Between a roller and the take-up reel the tape runs free. When it goes slack it can lift forward off the roller. Put a guard in front of that run, and let the operator still slip the tape in edgeways from below.

Take the datum at the 4.5 mm hole in the 15 mm thick deck floor through which the guard is held; x right, y up, z forward from the floor.

The tape lies between z 8.2 and 20.8. It leaves the roller near (−36, −9). At x = 31 it passes between y −7.6 with a full reel and −20.3 with an empty one. The roller, centred at (−36, −16), is 9 in radius and 22.2 high. A flat cover below ends at y −23; the tape needs a 2.5 mm slot there. The deck's rim is at y 51 and the closed door at z 67.5.

Threading hands push with about 30 N. 400 a year.

The guard must hang over the tape without standing in its way, so it is a pad on one leg. The leg stands above the run: 24 × 8, from y −4 to 4, which leaves almost 4 to the tape with a full reel. The pad starts at z 23, just over 2 clear of the tape's edge, and is 9 thick. It covers x −24 to 31 and y −20 to 4, so the run stays behind it; an empty reel brings the tape to its lower edge at the right end. Below the pad a 3 mm slot is left for threading.

I mill it from 6061 aluminium in one piece, then tumble and anodise it, since hands and tape come near. The pad's two left corners are rounded to 8.

An M4 thread, 12 deep in the leg, takes a screw from behind. With one screw only friction holds the angle, so the fitter must set it square.

CAD program (FreeCAD, mm):

```python
"""Ramp cover."""

import FreeCAD as App
import Part
from FreeCAD import Vector

PITCH = {3: 0.5, 3.5: 0.79, 4: 0.7, 5: 0.8, 6: 1, 8: 1.25, 12: 1.75}
RAMP_THREAD = 12


def holes(body, places, d, depth):
    return body.cut([Part.makeCylinder(d / 2, depth, Vector(x, y, 0)) for x, y in places])


def tapped(body, places, d, depth):
    body = holes(body, places, d, depth)
    return holes(body, places, d - PITCH[d], depth + 2 * PITCH[d])


def upright_edges(body):
    return [e for e in body.Edges if e.BoundBox.XLength < 0.001 and e.BoundBox.YLength < 0.001]


RAMP_LEG, RAMP_H = 23, 32

pad = Part.makeBox(55, 24, RAMP_H - RAMP_LEG, Vector(-24, -20, RAMP_LEG))
pad = pad.makeFillet(8, [e for e in upright_edges(pad) if e.CenterOfMass.x < 0])

leg = Part.makeBox(24, 8, RAMP_LEG, Vector(-6, -4, 0))
leg = leg.makeFillet(2, upright_edges(leg))

ramp = tapped(leg.fuse(pad).removeSplitter(), [(0, 0)], 4, RAMP_THREAD)

result = ramp
Part.show(result)
```
